The battery of a palm-sized drone slides out of its tail, and this piece closes the tail, gives the fingers a hold and keeps the battery in; 30,000 a year. Taking the middle of a belly slot (1.4 mm long, 7.2 wide, through a 1.1 mm plate) and that plate's top as datum, the body shells end 10.7 mm aft at the sides and 4.3 mm aft on the centre line, and the body's outline must run on smoothly to about 18 mm aft. The battery case, 21.4 wide, ends 13.3 mm aft, between 2.5 and 12.5 up. A stud under it, 1.6 mm across and 6.3 mm aft on the centre line, comes down to 1.6 up, to stop the latch's lift once it is free. Four fingers, 2.4 x 1 mm, reach on to 18.2 mm aft at y ±6.3, 3.2 up, and y ±4.5, 12.0 up; their 0.35 mm barbs, at 17.3 aft, face each other. A pull of 10 N must not part cap and case.

The piece is visible and has to spring, so it is moulded in ABS with 1 mm walls that carry on the shells' outline. The rear edge is rounded 2 mm.

Tongues above and below follow the shells' curved edge forward. The lower one carries a latch blade 6.8 mm wide, whose barb drops 0.55 mm into the belly slot. Its sloped front clicks in as the battery goes home, and lifting the tongue with a finger frees it. Three ridges, 0.25 mm high, on each tongue give grip.

Four windows in the rear wall take the case's fingers, and each barb hooks behind a ledge. A 10 N pull puts 10 / (4 x 0.84 mm²) = 3 MPa on the barbs. The pairs grip toward each other, so the cap can't shift off one pair.

Inner ribs bear on the case's end and leave the floor free to bend with the latch. The mould opens along the craft's length; only the barb and the ridges need slides.

The part in FreeCAD (millimetres):

```python
"""Battery cap. x points aft and z up; the middle of the belly slot lies at x = 17.7, y = 0, and the plate's top at z = 12.0."""

import math
import FreeCAD as App
import Part
from FreeCAD import Vector

SEAM = 21.5  # height of the joint between the shells
WALL, FLOOR, RIB = 1.0, 1.1, 1.1
DRAFT = 0.75
GAP = 0.1  # between mouldings that only lie against each other
PLAY = 0.15  # where one must slide past another, or drop in behind it
TAIL_X = 36.0
TAIL_EDGE = 2.0
FUSELAGE = [
    (-39, 9.0, 23.6, 4.0, 9.4, 4.6, 0.13),
    (-31, 12.5, 27.9, 3.4, 8.1, 4.4, 0.13),
    (-24, 14.5, 30.8, 2.9, 7.5, 4.1, 0.13),
    (-16, 15.7, 32.9, 2.5, 7.3, 3.8, 0.13),
    (-8, 16.3, 33.9, 2.3, 7.3, 3.7, 0.13),
    (0, 16.5, 34.3, 2.3, 7.3, 3.7, 0.13),
    (8, 16.3, 34.1, 2.3, 7.5, 3.7, 0.13),
    (15, 15.7, 33.5, 2.5, 8.1, 3.9, 0.12),
    (22, 14.8, 32.4, 2.7, 9.6, 4.3, 0.10),
    (29, 13.4, 30.8, 3.0, 11.3, 4.7, 0.07),
    (38, 10.7, 27.6, 3.4, 14.5, 4.8, 0.04),
]
TAIL_SEAM = 28.4  # where the battery cap begins
TONGUE = [(0, 22.0), (3.4, 22.6), (6, 24.9), (9.6, TAIL_SEAM)]  # y, x along the edge of the cap's tongues
RECESS_X = 15.0
RECESS_Z = 10.9
LATCH_X, LATCH_SLOT, LATCH_W, LATCH_T, LATCH_BITE = 17.7, (1.4, 7.2), 6.6, 0.95, 0.55
LATCH_Z = RECESS_Z + RIB + GAP / 2
GRIP_Z, GRIP_X, GRIP_W, GRIP_H = 11.9, (23.6, 25.0, 26.4), 7, 0.25  # the ridges on the cap's tongues
CASE_END = 31.0
CASE_W = 21.4
CASE_Z = 14.5
CASE_TOP = 24.5
FINGER_W, LOW_FINGER, HIGH_FINGER, BARB, BARB_X = 2.4, (6.3, 15.2), (4.5, CASE_TOP - WALL / 2), 0.35, 35.0
SEAT_Y = 8.7


def polar(r, angle):
    return r * math.cos(math.radians(angle)), r * math.sin(math.radians(angle))


def rib(x0, x1, y0, y1, root, tip, draft=DRAFT):
    """A rib or blade of steel along z, of these sizes at its tip and thicker toward its root."""
    grow = abs(tip - root) * math.tan(math.radians(draft))
    sections = []
    for z, g in ((root, grow), (tip, 0)):
        corners = [Vector(x0 - g, y0 - g, z), Vector(x1 + g, y0 - g, z), Vector(x1 + g, y1 + g, z), Vector(x0 - g, y1 + g, z)]
        sections.append(Part.makePolygon(corners + corners[:1]))
    return Part.makeLoft(sections, True, True)


def block(x0, x1, y0, y1, z0, z1):
    return Part.makeBox(abs(x1 - x0), abs(y1 - y0), abs(z1 - z0), Vector(min(x0, x1), min(y0, y1), min(z0, z1)))


def rib_along_x(y0, y1, z0, z1, root, tip, draft=0.6):
    return rib(y0, y1, z0, z1, root, tip, draft).rotated(Vector(0, 0, 0), Vector(1, 1, 1), 120)


def arch_points(half, rise, fullness, tuck=0.0, steps=16):
    """(across, up) over an arch: fullness 2 is an ellipse, 5 nearly square. Its feet lean in, for draft."""
    for k in range(steps + 1):
        c, s = polar(1, 180 * k / steps)
        size = (abs(c) ** fullness + abs(s) ** fullness) ** (-1 / fullness)
        up = s * size
        yield (half * (1 - tuck * up**2) - 0.03 * abs(rise) * up) * c * size, rise * up


def under_skin(rows, side, inset):
    """Rows (x, y0, y1, crown, fullness, tuck) moved in by inset, square to the skin."""
    for k, (x, y0, y1, crown, fullness, tuck) in enumerate(rows):
        a, b = rows[max(k - 1, 0)], rows[min(k + 1, len(rows) - 1)]
        d0, d1, dz = (inset * math.hypot(1, (b[i] - a[i]) / (b[0] - a[0])) for i in (1, 2, 3))
        yield x, y0 + d0, y1 - d1, crown - dz * side, fullness, tuck


def fuselage_rows(side, inset):
    if side > 0:
        return [(x, -half, half, top, n, 0) for x, half, top, n, *_ in FUSELAGE]
    return [(x, -half, half, belly + (FLOOR - WALL if inset else 0), n, tuck) for x, half, _, _, belly, n, tuck in FUSELAGE]


def whole_fuselage(inset=0.0):
    """Both halves in one loft, for the pieces that close the nose and the tail."""
    sections = []
    for rows in zip(*(under_skin(fuselage_rows(side, inset), side, inset) for side in (1, -1))):
        over, under = ([Vector(x, y, SEAM + z) for y, z in arch_points(half, crown - SEAM, n, tuck)] for x, _, half, crown, n, tuck in rows)
        points = over + under[-2:0:-1]
        curve = Part.BSplineCurve()
        curve.interpolate(Points=points, PeriodicFlag=True, Parameters=[float(k) for k in range(len(points) + 1)])
        sections.append(Part.Wire([curve.toShape()]))
    return Part.makeLoft(sections, True, False, False, 8)


def tail_plan(shift, reach, z):
    edge = [Vector(x + shift, -y, z) for y, x in TONGUE[:0:-1]] + [Vector(x + shift, y, z) for y, x in TONGUE]
    x, end = TAIL_SEAM + shift, TAIL_SEAM + reach
    curve = Part.BSplineCurve()
    curve.interpolate(edge)
    rest = Part.makePolygon([edge[-1], Vector(x, reach, z), Vector(end, reach, z), Vector(end, -reach, z), Vector(x, -reach, z), edge[0]])
    return Part.Face(Part.Wire([curve.toShape()] + rest.Edges))


def cap_zone(reach=16):
    return tail_plan(GAP / 2, reach, SEAM - reach).extrude(Vector(0, 0, 2 * reach))


FINGERS = [(side * y, z, way) for (y, z), way in ((LOW_FINGER, 1), (HIGH_FINGER, -1)) for side in (1, -1)]  # y, z, way of the barb
FINGER_ROOM = WALL / 2 + BARB + PLAY


def grip_ridge(x, z, side):
    r = 0.45
    ridge = Part.makeCylinder(r, GRIP_W, Vector(0, 0, -GRIP_W / 2))
    ridge = ridge.makeFillet(0.35, [e for e in ridge.Edges if isinstance(e.Curve, Part.Circle)])
    ridge.Placement = App.Placement(Vector(x, 0, z + side * (GRIP_H - r)), App.Rotation(Vector(1, 0, 0), 90))
    return ridge


def round_tail(shape, x, radius):
    """Fillets the rim of the flat end at x."""
    return shape.makeFillet(radius, [e for e in shape.Edges if e.CenterOfMass.x > x - 0.01])


def cap_outside():
    slot_l, skin = LATCH_SLOT[0], whole_fuselage()
    front, back, low = LATCH_X - slot_l / 2 + GAP / 2, LATCH_X + slot_l / 2 - PLAY, LATCH_Z - GAP / 2 - LATCH_BITE
    crowns = [max(v.Z for v in skin.common(Part.makeLine(Vector(x, 0, SEAM), Vector(x, 0, 60))).Vertexes) for x in GRIP_X]
    cap = skin.common(rib_along_x(-20, 20, GRIP_Z, 40, RECESS_X, TAIL_X))
    cap = round_tail(cap, TAIL_X, TAIL_EDGE)
    cap = cap.common(cap_zone())
    cap = cap.fuse([grip_ridge(x, z, 1) for x, z in zip(GRIP_X, crowns)] + [grip_ridge(x, GRIP_Z - GAP, -1) for x in GRIP_X])
    # the latch blade; its barb has a lead-in, and holds until a thumb lifts the tongue
    root, top = TONGUE[2][1], LATCH_Z + LATCH_T + 0.3
    half = LATCH_W / 2 + GAP
    profile = [(front, top), (front, LATCH_Z), (back - 0.35, low), (back - 0.1, low), (back, LATCH_Z), (root, LATCH_Z), (root, top), (front, top)]
    blade = Part.Face(Part.makePolygon([Vector(x, -half, z) for x, z in profile]))
    cap = cap.fuse(blade.extrude(Vector(0, 2 * half, 0)))
    for y, z, _ in FINGERS:
        cap = cap.cut(block(BARB_X - GAP, TAIL_X + 1, y - FINGER_W / 2 - 0.2, y + FINGER_W / 2 + 0.2, z - FINGER_ROOM, z + FINGER_ROOM))
    return cap


def cap_room():
    room = whole_fuselage(WALL).common(rib_along_x(-20, 20, GRIP_Z + RIB, 40, RECESS_X, TAIL_X - RIB))
    room = round_tail(room, TAIL_X - RIB, TAIL_EDGE - RIB)
    room = room.cut(rib_along_x(-LATCH_W / 2, LATCH_W / 2, 0, LATCH_Z + LATCH_T, TAIL_X, LATCH_X - 1))  # the latch blade runs on as a rib
    case = rib_along_x(-CASE_W, CASE_W, CASE_Z - 0.02, CASE_TOP + 0.02, TAIL_SEAM, CASE_END)
    for y, z0, z1 in ((0, CASE_Z + 2, 40), (-SEAT_Y, 0, CASE_Z + 2), (SEAT_Y, 0, CASE_Z + 2)):
        seat = rib_along_x(y - RIB / 2, y + RIB / 2, z0, z1, TAIL_X, CASE_END - 1.6).cut(case)
        room = room.cut(seat)  # they take the case, and leave the floor free to bend with the latch
    for y, z, way in FINGERS:
        room = room.cut(block(BARB_X - GAP - WALL, TAIL_X, y - FINGER_W / 2 - WALL, y + FINGER_W / 2 + WALL, z - FINGER_ROOM - WALL, z + FINGER_ROOM + WALL))
        room = room.fuse(block(BARB_X - 2, BARB_X + 0.2, y - FINGER_W / 2 - GAP / 2, y + FINGER_W / 2 + GAP / 2, z - way * (FINGER_ROOM - 0.02), z + way * WALL / 2))
    return room


result = cap_outside().cut(cap_room())
Part.show(result)
```
